- Sets the height of a hatch latch's tilting bolt and holds it there, pulling and pushing.
- Datum: centre of a spherical seat in the bolt; the screw's axis runs up from it.
- Bolt: seat of 3.1 mm radius, open downwards; concentric crown of 4.9 mm radius on top; between them a slot 4.4 by 3.3 mm. The bolt tilts from 5° one way to 7.5° the other.
- An E-clip, DIN 6799 size 2.3, rides on the crown.
- Nut: M3, 4 mm high, fixed in the part above. Its lower face is 8.8 mm above the datum at one end of the setting and 12.8 mm at the other.
- Room above the datum: 20 mm.
- Turned from below with a common hand tool.
- Load: 500 N, pulling the seat down on the screw.
- Salt spray; 20,000 a year.

A ball head lets the bolt tilt while the screw stays upright. Its radius is 3 mm, 0.1 mm less than the seat's, and twice the shank's, which cold heading can form in two blows. The material is 316, for the salt. A 2.5 mm hexagon socket, 1.8 mm deep, faces down for the key.

The M3 thread is rolled. It runs from 7.5 to 18 mm above the ball's centre, so the whole nut is engaged at both ends of the 4 mm setting, which takes eight turns.

The clip's groove is cut in a lathe, 5 mm above the centre, which leaves 0.1 mm over the crown. At 2.3 mm diameter it is the weakest section: 500 N on 4.15 mm² gives 120 MPa.

The part in FreeCAD (millimetres):

```python
"""Adjusting screw."""

import math

import FreeCAD as App
import Part
from FreeCAD import Vector

ADJUST_D = 3
ADJUST_L = 18
THREAD_L = 10.5
NECK_D, NECK_L = 2.7, 0.6  # where the rolled thread runs out
BALL_R, HEAD_H, SOCKET_AF, SOCKET_DEPTH = 3, 0.8, 2.5, 1.8  # for a 2.5 mm hexagon key
GROOVE_D = 2.3
GROOVE_W = 0.65
GROOVE_Z = 5

head = Part.makeCylinder(BALL_R, HEAD_H, Vector(0, 0, -HEAD_H))
ball = Part.makeSphere(BALL_R, Vector(0, 0, 0), Vector(0, 0, 1), 0, 90, 360)
shank = Part.makeCylinder(ADJUST_D / 2, ADJUST_L)
screw = head.multiFuse([ball, shank]).removeSplitter()

bottom_edge = min(screw.Edges, key=lambda e: e.CenterOfMass.z)
screw = screw.makeFillet(HEAD_H / 2, [bottom_edge])
top_edge = max(screw.Edges, key=lambda e: e.CenterOfMass.z)
screw = screw.makeChamfer(ADJUST_D / 8, [top_edge])

grooves = []
for diameter, width, z in (
    (GROOVE_D, GROOVE_W, GROOVE_Z),
    (NECK_D, NECK_L, ADJUST_L - THREAD_L - NECK_L),
):
    outer = Part.makeCylinder(ADJUST_D, width, Vector(0, 0, z))
    core = Part.makeCylinder(diameter / 2, width, Vector(0, 0, z))
    grooves.append(outer.cut(core))

socket_r = SOCKET_AF / 2 / math.cos(math.pi / 6)
corners = [
    Vector(socket_r * math.cos(i * math.pi / 3), socket_r * math.sin(i * math.pi / 3), -HEAD_H)
    for i in range(6)
]
hexagon = Part.Face(Part.makePolygon(corners + corners[:1]))
socket = hexagon.extrude(Vector(0, 0, SOCKET_DEPTH))

result = screw.cut(grooves[0]).cut(grooves[1]).cut(socket)
Part.show(result)
```
